A drone's propeller guard has a curved rim, held by spokes that pass above the blades. This fitting joins one spoke to the rim below it. Datum: the rim's centreline; x outward from the rotor, y anticlockwise along the rim seen from above, z up.

- Rim: 5 mm tube, bent to 310 mm radius, runs through without a break; it is fitted from outside, after the spokes.
- Spoke: 5 mm carbon tube, level, axis at z 52; it ends 4.5 mm short of the rim's line and, going inward, drifts 2.8 degrees toward −y.
- Blade tips pass at x −43.5, close to z 0.
- Worst load: the aircraft leans on a wall, 55 N inward on the rim at this point.
- Outdoors, wet; 240 a year.

A skewed socket above and a groove below, joined by a post, would need several set-ups to mill. Sintered in PA12 it comes out whole.

The rim lies in a 5.2 mm groove that opens outward. It slides in from the side and is glued, and a wall pushes it deeper into its seat. The block round it is 16 mm long, for the glue. At the top, a 10 mm boss takes the spoke 12 mm deep.

The post is a cantilever, so it grows from 6 mm at the rim to 9 mm near the spoke. With 55 N, bending just under the boss is 55 × 47 / 71.6 mm³ = 36 MPa. Sintered nylon breaks at about 48 MPa, so this is a thin margin for a hard knock, to be tested. The spoke ends only 2 mm inside the post, so where the boss leaves the post, its wall bears nearly the whole moment. An 8 mm boss, with a 1.4 mm wall, would see 55 × 52 / 41.3 mm³ = 69 MPa there, far over the 48. At 10 mm the wall is 2.4 mm, and this comes down to 55 × 52 / 91 mm³ = 31 MPa. The post's inner side stays 37 mm from the blade tips.

The model, in CadQuery:

```python
"""Mirrored guard tee."""

import math
import cadquery as cq

FIT = 0.2  # on the diameter, in sintered nylon
GUARD_R = 310
RIM_DROP = 52  # the spokes pass high over the blades, and posts carry the rim down into their plane
RIM_D = 5
SPOKE_D = 5
SPOKE_R = 31
SPOKE_L = 278
SPOKE_GRIP = 12
INNER_SPOKE = (50, 24)


def spoke_plane(angles):
    """The spoke's start, seen from the rim: X points outward and Z up."""
    angle = math.radians(angles[1] - angles[0])
    start = cq.Vector(SPOKE_R * math.cos(angle) - GUARD_R, SPOKE_R * math.sin(angle), RIM_DROP)
    return cq.Plane(origin=start, xDir=(0, 0, 1), normal=cq.Vector(0, 0, RIM_DROP) - start)


def make_guard_tee():
    """A post from a spoke down to the rim, which lies in a groove that opens outward (+X)."""
    spoke = spoke_plane(INNER_SPOKE)
    block = cq.Workplane("XY").box(9, 16, 8.4).edges("|Y").fillet(3).translate((-1.5, 0, 0))
    post = (
        cq.Workplane("XZ", origin=(-2, 0, 0))
        .polyline([(0, 0), (3, 0), (4.5, RIM_DROP - 6), (4.5, RIM_DROP + 3.5), (3.5, RIM_DROP + 4.5), (0, RIM_DROP + 4.5)])
        .close()
        .revolve(360, (0, 0), (0, 1))
    )
    # its wall bears the post's moment, as the spoke barely enters the post
    socket = (
        cq.Workplane(spoke)
        .workplane(offset=SPOKE_L - SPOKE_GRIP)
        .circle((SPOKE_D + 5) / 2)
        .extrude(SPOKE_GRIP + 2)
    )
    bore = (
        cq.Workplane(spoke)
        .workplane(offset=SPOKE_L - 2 * SPOKE_GRIP)
        .circle((SPOKE_D + FIT) / 2)
        .extrude(2 * SPOKE_GRIP)
    )
    groove = (
        cq.Workplane("XZ")
        .center(RIM_D, 0)
        .slot2D(3 * RIM_D + FIT, RIM_D + FIT)
        .extrude(10, both=True)
    )
    return block.union(post).union(socket).cut(bore).cut(groove)


result = make_guard_tee()
```
